- Joins a balancer's piston rod to the steel cup in which the load hook turns. Everything lifted hangs on it: 1,043 N.
- Above: the rod's M12 × 1.25 end, 25 mm of thread, with a locknut 6 mm thick that is jammed on the part at 35 N·m.
- Below: the cup, 24 mm outside, with an 18.5 mm bore. Datum is its rim. A crosswise 5 mm pin goes through cup and part 7 mm below the rim.
- The hook's shank ends 15 mm below the rim and turns; don't touch it.
- The rod's end should be no more than 30 mm above the rim, to save lifting height.
- The cup must come off for service while the rod joint stays tight.
- Indoors, handled daily. 60 a year.

Two joints, and only one is to be opened. The rod screws 15 mm into an M12 × 1.25 socket and its locknut jams on the top face. Flats 17 mm apart take the second spanner, and an M4 set screw bears on the rod's thread as a further lock.

The cup slips on a plain spigot, 18.45 mm across and 13 mm long, so it can be turned until the pin's holes meet. The 5 mm hole is 7.3 mm below the shoulder, which leaves a gap of 0.3 mm over the rim. The spigot ends 2.3 mm above the hook's shank.

Over the shoulder come a 22 mm collar, a neck of 14 mm and a 20 mm body. The neck, 154 mm², sees 7 MPa. The rod's end is about 22 mm above the rim.

C45 gives the threads and spanner flats strength. The part is turned, then its flats are milled, the pin hole cross-drilled and the surface zinc-plated.

The part in CadQuery (millimetres):

```python
"""Coupling. The rod's nut is jammed against it at 35 N m, with a spanner on its flats. z = 0 is the shoulder, 0.3 above the cup's rim, and z points up to the rod."""

import math
import cadquery as cq

ROD_IN_COUPLING = 15
COUPLING_D, COUPLING_BODY, COUPLING_NECK_D, COUPLING_NECK, COUPLING_COLLAR = 20, 22, 14, 12, 3
COUPLING_AF, COUPLING_FLAT_L, COUPLING_SPIGOT, COUPLING_PLAY = 17, 10, 13, 0.05
CUP_D = 24
CUP_BORE = 18.5
CUP_PIN_D, CUP_PIN_DOWN, CUP_GAP = 5, 7, 0.3  # the cup turns and slides on its plain spigot until the pin's holes meet
COUPLING_L = COUPLING_COLLAR + COUPLING_NECK + COUPLING_BODY
THREADS = {"M4": (4, 0.7, 3.3), "M12x1.25": (12, 1.25, 10.8)}
EDGE = 0.5


def tapped(size, reach):
    """A tapped hole for a screw that goes in by reach, down from the origin."""
    major, pitch, core = THREADS[size]
    run_out = math.ceil(16 * pitch) / 10
    tap_depth, depth = reach + run_out, reach + 2 * run_out
    return (
        cq.Workplane("XZ")
        .polyline([
            (0, 0.5), (major / 2, 0.5), (major / 2, -tap_depth),
            (core / 2, -tap_depth), (core / 2, -depth), (0, -depth - 0.3 * core),
        ])
        .close()
        .revolve(360, (0, 0), (0, 1))
    )


SPIGOT_R, COLLAR_R = (CUP_BORE - COUPLING_PLAY) / 2, (CUP_D - 2) / 2
COUPLING_SCREW_Z = COUPLING_L - COUPLING_FLAT_L

COUPLING_OUTSIDE = [
    (0, -COUPLING_SPIGOT),
    (SPIGOT_R - EDGE, -COUPLING_SPIGOT),
    (SPIGOT_R, -COUPLING_SPIGOT + EDGE),
    (SPIGOT_R, 0),
    (COLLAR_R - EDGE, 0),
    (COLLAR_R, EDGE),
    (COLLAR_R, COUPLING_COLLAR),
    (COUPLING_NECK_D / 2, COUPLING_COLLAR),
    (COUPLING_NECK_D / 2, COUPLING_COLLAR + COUPLING_NECK),
    (COUPLING_D / 2, COUPLING_COLLAR + COUPLING_NECK),
    (COUPLING_D / 2, COUPLING_L - EDGE),
    (COUPLING_D / 2 - EDGE, COUPLING_L),
    (0, COUPLING_L),
]

# The metal that leaves two flats, facing +y and -y.
spanner_flats = (
    cq.Workplane("XY", origin=(0, 0, COUPLING_L - COUPLING_FLAT_L))
    .pushPoints([(0, COUPLING_AF), (0, -COUPLING_AF)])
    .rect(2 * COUPLING_AF, COUPLING_AF)
    .extrude(COUPLING_FLAT_L)
)

socket = tapped("M12x1.25", ROD_IN_COUPLING).translate((0, 0, COUPLING_L))
lock = (
    tapped("M4", 5.5)
    .rotate((0, 0, 0), (0, 1, 0), 90)
    .translate((COUPLING_D / 2, 0, COUPLING_SCREW_Z))
)
pin = (
    cq.Workplane("XZ", origin=(0, 0, -CUP_GAP - CUP_PIN_DOWN))
    .circle(CUP_PIN_D / 2)
    .extrude(CUP_BORE, both=True)
)

result = (
    cq.Workplane("XZ")
    .polyline(COUPLING_OUTSIDE)
    .close()
    .revolve(360, (0, 0), (0, 1))
    .cut(spanner_flats)
    .cut(socket)
    .cut(lock)
    .cut(pin)
)
```
